- Turning housing at the end of a cylinder's rod; it carries a cardan yoke. Datum: its face for the yoke, z = 0, with the rod toward −z.
- Yoke: a flange 90 mm across, 6 mm thick, with a 46.85 mm pilot 2 mm high and six M6 × 16 screws on a 78 mm circle.
- Bearings: a pair 40 mm outside, from z = −40 to −16. A shim and sleeve above them are pressed down by the yoke's pilot.
- The rod's pin has a shoulder of 23 mm that enters from below, and a 54 mm collar whose top is at z = −47.
- The gap under the bearings is to be packed with grease after assembly, then closed.
- 9.6 kN along the axis, both ways.
- A spanner must be able to hold it.
- Dry room, visible; 180 a year.

The bearing seat and the yoke's recess must run true to each other, so both are turned in one chucking from C45 bar.

A push goes from the bearings through the sleeve straight into the yoke. A pull is what loads this part: the outer rings bear on a shoulder from 40 to 34 mm diameter, 9,600 / 349 mm² = 28 MPa. The yoke's six screws see 80 MPa. The flange is 10 mm thick, just the length the M6 × 16 screws reach past the yoke.

The hub is 55 mm across and ends at z = −46.5, 0.5 mm from the pin's collar. Two flats 50 mm apart, 16 mm high, take the spanner and leave 5 mm of wall round the bearing.

A 2 mm way leads from an M4 thread in the hub's side to the gap under the bearings. Grease goes in there, and a grub screw closes it.

The model, in build123d:

```python
"""Rod flange. Its face for the yoke is z = 0."""

from build123d import *

PITCH = {3: 0.5, 4: 0.7, 5: 0.8, 6: 1, 8: 1.25, 10: 1.5, 12: 1.75}  # coarse threads
LEAD_IN = 0.5  # chamfer on bores, spigots and shaft ends
YOKE_D = 90
YOKE_PCD = 78
YOKE_REACH = 50
YOKE_PILOT_D = 47
YOKE_RECESS = 2.5
YOKE_BOLT_ANGLES = range(30, 360, 60)
ROD_END = 105
FLANGE_T = 10
HUB_D = 55
SWIVEL_COLLAR_H = 8
SWIVEL_FLATS = 50
HUB_FLATS_H = 16
SWIVEL_BEARING = (17, 40, 12)  # 7203 B
SWIVEL_SHOULDER_H = 15
SWIVEL_THROAT = 34
SWIVEL_H = ROD_END - YOKE_REACH
HUB_L = SWIVEL_H - SWIVEL_COLLAR_H - 0.5
HUB_SCREW_AT = 4
HUB_THREAD_L = 5.2
HUB_WAY = 2
UP = (Align.CENTER, Align.CENTER, Align.MIN)
DOWN = (Align.CENTER, Align.CENTER, Align.MAX)


def turned(*points):
    """Half section for a revolve about Z, from (diameter, z) or (diameter, z, chamfer)."""
    plain, corners = [Vector(p[0] / 2, p[1]) for p in points], []
    for k, (p, here) in enumerate(zip(points, plain)):
        neighbours = (plain[k - 1], plain[(k + 1) % len(plain)])
        corners += [here + (n - here).normalized() * p[2] for n in neighbours] if len(p) > 2 else [here]
    return Plane.XZ * Face(Wire.make_polygon(corners))


def drilled(d, depth):
    """A blind hole into -z at each current place, ending in the drill's point."""
    Cylinder(d / 2, depth, align=DOWN, mode=Mode.SUBTRACT)
    with Locations((0, 0, -depth)):
        Cone(0, d / 2, 0.3 * d, align=DOWN, mode=Mode.SUBTRACT)


def tapped(d, depth):
    """A blind thread into -z at each current place; the core hole goes two pitches further."""
    Cylinder(d / 2, depth, align=DOWN, mode=Mode.SUBTRACT)
    drilled(round(d - PITCH[d], 1), depth + 2 * PITCH[d])


HUB_PORT = Pos(0, HUB_D / 2, HUB_SCREW_AT - HUB_L) * Rot(-90, 0, 0)

low, seat, bore = -HUB_L, SWIVEL_SHOULDER_H - SWIVEL_H, SWIVEL_BEARING[1]
with BuildPart() as flange:
    revolve(turned((SWIVEL_THROAT, low, LEAD_IN), (HUB_D, low, LEAD_IN), (HUB_D, -FLANGE_T, 1.5), (YOKE_D, -FLANGE_T, LEAD_IN), (YOKE_D, 0, LEAD_IN),
                   (YOKE_PILOT_D, 0, LEAD_IN), (YOKE_PILOT_D, -YOKE_RECESS), (bore, -YOKE_RECESS, LEAD_IN), (bore, seat), (SWIVEL_THROAT, seat)), Axis.Z)
    with PolarLocations(YOKE_PCD / 2, len(YOKE_BOLT_ANGLES), YOKE_BOLT_ANGLES[0] + 90):
        Hole(6 / 2)
    with Locations(*[(s * (SWIVEL_FLATS + HUB_D) / 2, 0, low) for s in (1, -1)]):
        Box(HUB_D, HUB_D, HUB_FLATS_H, align=UP, mode=Mode.SUBTRACT)  # spanner flats
    with Locations(HUB_PORT):
        tapped(4, HUB_THREAD_L)
        Hole(HUB_WAY / 2, HUB_D / 2)

result = flange.part
```
